- The part of a driverless truck that touches a person or obstacle first. It must pass the push on to two sliding rods.
- Datum: the truck's front skirt (forward), its middle, the floor.
- Rods at ±123, 88 up. Each ends in a welded socket 28 in diameter and 22 long on the strip's back.
- The rods' guides reach 114.7 forward of the skirt, and the strip moves in by 42.
- The body is 740 wide with corners of 140 radius. A scanner's guard hangs 126 over the floor at one corner.
- Load: 250 N, at worst on an outer corner.
- It gets scuffed daily and meets shins.
- 150 a year.

Contact can come from ahead or at a corner, so the strip wraps the truck's front in five facets: a face of 504, two slanted ones and two short sides. It is 768 across, a little wider than the body.

Its face stands 195 ahead of the skirt. Less 9.5 of thickness, 22 of socket and 42 of travel, that leaves 6.8 mm to the guides. The height of 54 puts its top at 115, under the scanner's guard.

A corner push of 250 N acts 261 mm outside a rod: 65 N m. The section modulus is 54 × 9.53² / 6 = 817 mm³, so the stress is 80 MPa, well under the yield of 304. Paint would soon be scraped off here, so the steel is stainless and stays bare. It is laser-cut flat and bent four times round one inside radius of 15. A laser-cut edge that is left square can cut a shin, so both rims and both ends are chamfered by 0.4 all round before the sockets are welded on.

The model, in OpenSCAD:

```openscad
// Bumper strip. Forward is -x, with the skirt's front at x = -168; z = 0 is the strip's mid-height, 88 over the floor.

$fn = 96;
eps = 0.01;

T10 = 9.53;
BUMPER_X = -363;
BUMPER_H = 54;
BUMPER_FACETS = [[BUMPER_X, 252], [-238, 384], [-152, 384]];
EDGE_BREAK = 0.4;  // on both rims and both ends, before welding

BEND_R = 15;  // inside the bends
TIP = 20;     // length of the straight block that finishes each end

function unit(a) = [cos(a), sin(a)];

// Directions that the flank, the slanting facet and the front face
slant = BUMPER_FACETS[1] - BUMPER_FACETS[0];
FACING = [90, atan2(slant.x, -slant.y), 180];

// Centre of the bend at corner p, between faces that look along a and b
function bend_centre(p, a, b) =
    p - (BEND_R + T10) * (unit(a) + unit(b)) / (1 + unit(a) * unit(b));

CENTRES = [for (k = [0, 1]) bend_centre(BUMPER_FACETS[1 - k], FACING[k], FACING[k + 1])];

function arc(c, r, a, b) =
    let (n = ceil($fn / 4))
    [for (i = [0 : n]) c + r * unit(a + (b - a) * i / n)];

// The area within the strip's line, with bends of radius r, closed at x = back
module outline(r, back) {
    half = concat(
        [[back, CENTRES[0].y + r]],
        arc(CENTRES[0], r, FACING[0], FACING[1]),
        arc(CENTRES[1], r, FACING[1], FACING[2])
    );
    polygon(concat(half, [for (i = [len(half) - 1 : -1 : 0]) [half[i].x, -half[i].y]]));
}

// The sheet with both rims chamfered, up to x = back
module bent(t, r, back) {
    difference() {
        hull() {
            linear_extrude(BUMPER_H - 2 * EDGE_BREAK, center = true)
                outline(r + t, back);
            linear_extrude(BUMPER_H, center = true)
                outline(r + t - EDGE_BREAK, back);
        }
        linear_extrude(BUMPER_H + 2, center = true)
            outline(r, back + 1);
        for (side = [0, 1])
            mirror([0, 0, side])
                hull() {
                    translate([0, 0, BUMPER_H / 2 - EDGE_BREAK - 1])
                        linear_extrude(0.1)
                            outline(r - 1, back + 1);
                    translate([0, 0, BUMPER_H / 2 + eps])
                        linear_extrude(1)
                            outline(r + EDGE_BREAK + eps, back + 1);
                }
    }
}

// A centred block with all edges chamfered by c
module chamfered_block(size, c) {
    hull()
        for (inset = [[0, c, c], [c, 0, c], [c, c, 0]])
            cube(size - 2 * inset, center = true);
}

union() {
    bent(T10, BEND_R, BUMPER_FACETS[2].x - TIP / 2);
    for (side = [-1, 1])
        translate([BUMPER_FACETS[2].x - TIP / 2, side * (BUMPER_FACETS[2].y - T10 / 2), 0])
            chamfered_block([TIP, T10, BUMPER_H], EDGE_BREAK);
}
```
